Where a gear shaper's crankshaft leaves its main bearing, a ring must hold the bearing's outer ring in place and carry a 90 x 110 x 12 mm shaft seal on the 90 mm journal, which turns at up to 1,000/min. The outer ring, 125 mm outside and 112 mm inside, lies 6 mm deep in the bore of an iron boss 186 mm across; measured out from the boss's face, the crank head turns at 15 mm, and at 16 mm steel counterweight clamps sweep round from a radius of 72 mm outward, and can slide back against the ring when slackened. Grease is pumped into the bearing from behind the seal, oil mist surrounds it, and 20 rings are needed a year.

Steel clamps can rub on this ring whenever the weights are reset, so I turn it from bronze tube, which steel slides on without seizing.

Its spigot, 124.94 mm across and 6 mm long, presses on the bearing's outer ring. The flange stands 0.2 mm off the boss, so the screws always clamp the bearing first. Inside, the spigot is bored to 114 mm and touches only the outer ring.

The seal goes in from the bearing's side, against a 2 mm lip with a 94 mm bore. Grease pressure can't push it out past that lip.

The outer face stands 14 mm from the boss, which leaves 1 mm to the crank head and 2 mm to the clamps. Six M6 screws on a 152 mm circle lie in the clamps' path. Their counterbores are therefore 7 mm deep for heads 6 mm high. The flange is 168 mm across, within the boss.

CAD program (OpenSCAD, mm):

```openscad
// Crank seal ring.

$fn = 192;

RUN = 0.06;
LEAD_IN = 1;
EDGE_BREAK = 0.5;
CLAMP_GAP = 0.2;
FAR_BOSS = [186, 296];
MAIN_BEARING_Y = 256;
FAR_RING = [168, 152];  // diameter, screw circle
RING_T = 14;
CLEAR = 6.6;  // M6
SINK = 11;
BEARING = [80, 125, 34];  // NN3016: bore, outside, width
SEAL = [90, 110, 12];  // shaft, outside, width
eps = 0.01;

module bolt_circle(pcd, count)
    for (k = [0 : count - 1])
        rotate([0, 0, 360 * k / count]) translate([pcd / 2, 0, 0]) children();

// A turned spigot and flange with every outer corner chamfered.
module shouldered(diameter, spigot, reach) {
    r = diameter / 2;
    s = spigot / 2;
    rotate_extrude()
        polygon([
            [0, -reach],
            [s - LEAD_IN, -reach],
            [s, -reach + LEAD_IN],
            [s, CLAMP_GAP],
            [r - EDGE_BREAK, CLAMP_GAP],
            [r, CLAMP_GAP + EDGE_BREAK],
            [r, RING_T - LEAD_IN],
            [r - LEAD_IN, RING_T],
            [0, RING_T]
        ]);
}

// A bore, upwards from z = 0, with a lead-in at the mouth.
module seat(diameter, depth, edge = LEAD_IN) {
    r = diameter / 2;
    rotate_extrude()
        polygon([
            [0, -eps],
            [r + edge, -eps],
            [r + edge, 0],
            [r, edge],
            [r, depth],
            [0, depth]
        ]);
}

// Clearance hole under the head, and a counterbore over it.
module clear(depth, sink) {
    translate([0, 0, -depth - eps]) cylinder(d = CLEAR, h = depth + 2 * eps);
    cylinder(d = SINK, h = sink);
}

// Its spigot clamps the bearing's outer ring.
module seal_ring(diameter, pcd, spigot, reach, seal) {
    difference() {
        shouldered(diameter, spigot - RUN, reach);
        translate([0, 0, -reach]) seat(spigot - 11, reach, EDGE_BREAK);
        seat(seal[1], RING_T - 2, EDGE_BREAK);
        cylinder(d = seal[0] + 4, h = RING_T + eps);
        bolt_circle(pcd, 6)
            translate([0, 0, RING_T - 7]) clear(RING_T - 7, RING_T);
    }
}

seal_ring(FAR_RING[0], FAR_RING[1], BEARING[1], FAR_BOSS[1] - MAIN_BEARING_Y - BEARING[2], SEAL);
```
